Please draw the lid over the electronics of a delivery robot. It also carries the lidar, so it has to stay flat and level.

Datum is the robot's centre, x to the rear. The lid lies in a recess of the plastic base: x = -205 forward, y = ±186, front corners R45, with a ledge 18 mm wide at z = 226.5. To the rear a panel stands at x = 73.5. Between the side ledges it spans 336 mm unsupported. Threads M4 lie under the ledge at (-196, ±110) and (38, ±177).

The lidar weighs 190 g and has four M3 threads on a 61 mm square, centred at x = -110. Its lead leaves the middle of its underside. It looks out just above the lid, so nothing else may stand up. Someone wiping it may press with 50 N. It is in view; 800 a year.

A flat plate does everything asked here. I use 3 mm aluminium 5052, laser cut and powder coated black, which needs no tool.

Under a 50 N hand in the middle, taken as a beam 276 mm wide, it sags 50 x 336³/(48 x 70,000 x 621) = 0.9 mm. The lidar's own 2 N moves it only about 0.04 mm, so the scan stays level.

The outline keeps 1 mm from the recess and from the rear panel, with 44 mm front corners. Four M4 holes are countersunk, so the screws lie flush and the technician has only these to undo. The lidar is screwed on from below through four 3.4 mm holes, and an 18 mm hole in their middle passes its lead. Lid and lidar therefore come away together.

The part in CadQuery (millimetres):

```python
"""Deck cover. x and y are the robot's; z = 0 is the lid's underside, which lies on the ledge at the robot's z = 226.5."""

import cadquery as cq

SEAM = 1  # gap between the lid and its neighbours
RECESS_L, RECESS_W, RECESS_R = 410, 372, 45  # takes the deck cover
SIDES = (-1, 1)  # left, right
CLEAR = {2: 2.4, 3: 3.4, 4: 4.5, 5: 5.5, 6: 6.6, 8: 9}  # clearance holes by thread
SUNK = {3: 6.8, 4: 9, 6: 13.5}  # countersinks for ISO 10642
RIVET_NUT_HEAD = 0.5
SHEET_T = 2  # thickness of the panel behind the lid


def pairs(*points):
    """Each point and its mirror image across y = 0."""
    return [(x, side * y) for x, y in points for side in SIDES]


def fours(x, y):
    return pairs((-x, y), (x, y))


LIDAR_X, LIDAR_PITCH, LIDAR_LEAD = -110, 61, 18
LIDAR_SCREWS = [(LIDAR_X + x, y) for x, y in fours(LIDAR_PITCH / 2, LIDAR_PITCH / 2)]
UPRIGHT_X = 96
UPRIGHT = (40, 20)
NECK_X = UPRIGHT_X - UPRIGHT[0] / 2 - RIVET_NUT_HEAD - SHEET_T
COVER_T = 3
SHELL_HOLES = pairs((-196, 110), (38, 177))


def plan(x0, x1, half, front_r, rear_r, thickness):
    """A plate from x0 to x1, symmetric about its x axis, with rounded corners."""
    return (
        cq.Workplane("XY", origin=(x0, 0, 0))
        .box(x1 - x0, 2 * half, thickness, centered=(False, True, False))
        .edges("|Z and <X")
        .fillet(front_r)
        .edges("|Z and >X")
        .fillet(rear_r)
    )


cover = (
    plan(SEAM - RECESS_L / 2, NECK_X - SEAM, RECESS_W / 2 - SEAM, RECESS_R - SEAM, 2, COVER_T)
    .faces(">Z")
    .workplane(origin=(0, 0, COVER_T))
    .tag("top")
    .pushPoints(LIDAR_SCREWS)
    .hole(CLEAR[3])
    .workplaneFromTagged("top")
    .pushPoints([(LIDAR_X, 0)])
    .hole(LIDAR_LEAD)
    .workplaneFromTagged("top")
    .pushPoints(SHELL_HOLES)
    .cskHole(CLEAR[4], SUNK[4], 90)
)

result = cover
```
